- Job: shields the encoder disc in a robot wrist, and holds the wires where they enter the turning centre tube.
- Datum: the joint's axis and this part's underside, z up.
- Posts: three hexagon posts, 5 mm across flats, below and above the part, on a 30 mm radius at 60°, 180° and 300°, joined by M3 studs.
- Code disc: 38 mm across, its top 2.75 mm below the datum. Fitters want to see it turn.
- Encoder head: 14 mm radially, 20 mm wide, centred at 240° and radius 21.5 mm. It stands 1 mm above the datum.
- Wires: a 2.4 mm bundle on the axis, in a slit rubber grommet with an 8 mm neck and 10 mm lips. Their plugs are already on when this part is in place.
- Load: wire pull, and the cap's screws through the posts.
- 1,500 a year, inside a closed housing.

Since every feature lies in one plane, this is a flat blank, laser cut from 1.5 mm 5052-H32.

A disc 41 mm across reaches 1.5 mm past the code disc's edge. Three arms, 8 mm wide, reach the posts, with 3 mm fillets at their roots. The posts clamp them round 3.4 mm holes, so no other screws are needed.

The encoder head stands higher than the underside, so it gets a bay of 16 x 23 mm, which leaves 1 mm radially and 1.5 mm at each side.

The wires can't be threaded through an 8 mm hole with their plugs on. A slot 4.5 mm wide therefore runs from the hole into the bay. The bundle slides in sideways, and the slit grommet then closes round it.

A 9 mm sight hole at 180°, 11.4 mm from the axis, shows the disc. It leaves 2.9 mm of metal to the grommet's hole, so the lip still lies on the plate.

CAD program (CadQuery, mm):

```python
"""Small cover plate."""

from math import cos, hypot, radians, sin
import cadquery as cq


class Small:
    """The three wrist joints."""

    post_r = 30
    disc_r, sight_d = 19, 9


CLEARANCE = {2: 2.2, 2.5: 2.7, 3: 3.4, 4: 4.5, 6: 6.6, 8: 9}
POST_ANGLES = (60, 180, 300)
COVER_T, COVER_ARM_W = 1.5, 8
GROMMET_HOLE_D = 8
WIRE_SLOT_W = 4.5  # the wires slide through it into the slit grommet with their plugs on
HEAD_ANGLE = 240
HEAD = (14, 20, 8)
HEAD_LAP = 4.5


def polar(r, angle):
    return r * cos(radians(angle)), r * sin(radians(angle))


def post_points(s):
    return [polar(s.post_r, a) for a in POST_ANGLES]


s = Small

cover = cq.Workplane("XY").circle(s.disc_r + 1.5).extrude(COVER_T)
for a in POST_ANGLES:
    arm = (
        cq.Workplane("XY")
        .transformed(rotate=(0, 0, a))
        .center(s.post_r / 2, 0)
        .slot2D(s.post_r + COVER_ARM_W, COVER_ARM_W)
        .extrude(COVER_T)
    )
    cover = cover.union(arm)

# inner corners between the disc and the arms
cover = (
    cover.edges("|Z")
    .filter(lambda e: hypot(e.Center().x, e.Center().y) < s.disc_r + 2 and e.Center().x < s.disc_r)
    .fillet(3)
)

head_bay = (  # bay of the encoder head
    cq.Workplane("XY")
    .transformed(rotate=(0, 0, HEAD_ANGLE))
    .center(s.disc_r - HEAD_LAP + HEAD[0] / 2, 0)
    .rect(HEAD[0] + 2, HEAD[1] + 3)
    .extrude(COVER_T)
    .edges("|Z")
    .fillet(1)
)
wire_slot = (
    cq.Workplane("XY")
    .transformed(rotate=(0, 0, HEAD_ANGLE))
    .center(s.disc_r / 2, 0)
    .rect(s.disc_r, WIRE_SLOT_W)
    .extrude(COVER_T)
)

result = (
    cover.cut(head_bay)
    .faces(">Z")
    .workplane(origin=(0, 0, COVER_T))
    .hole(GROMMET_HOLE_D)
    .pushPoints([(-0.6 * s.disc_r, 0)])  # sight hole over the code disc
    .hole(s.sight_d)
    .pushPoints(post_points(s))
    .hole(CLEARANCE[3])
    .cut(wire_slot)
)
```
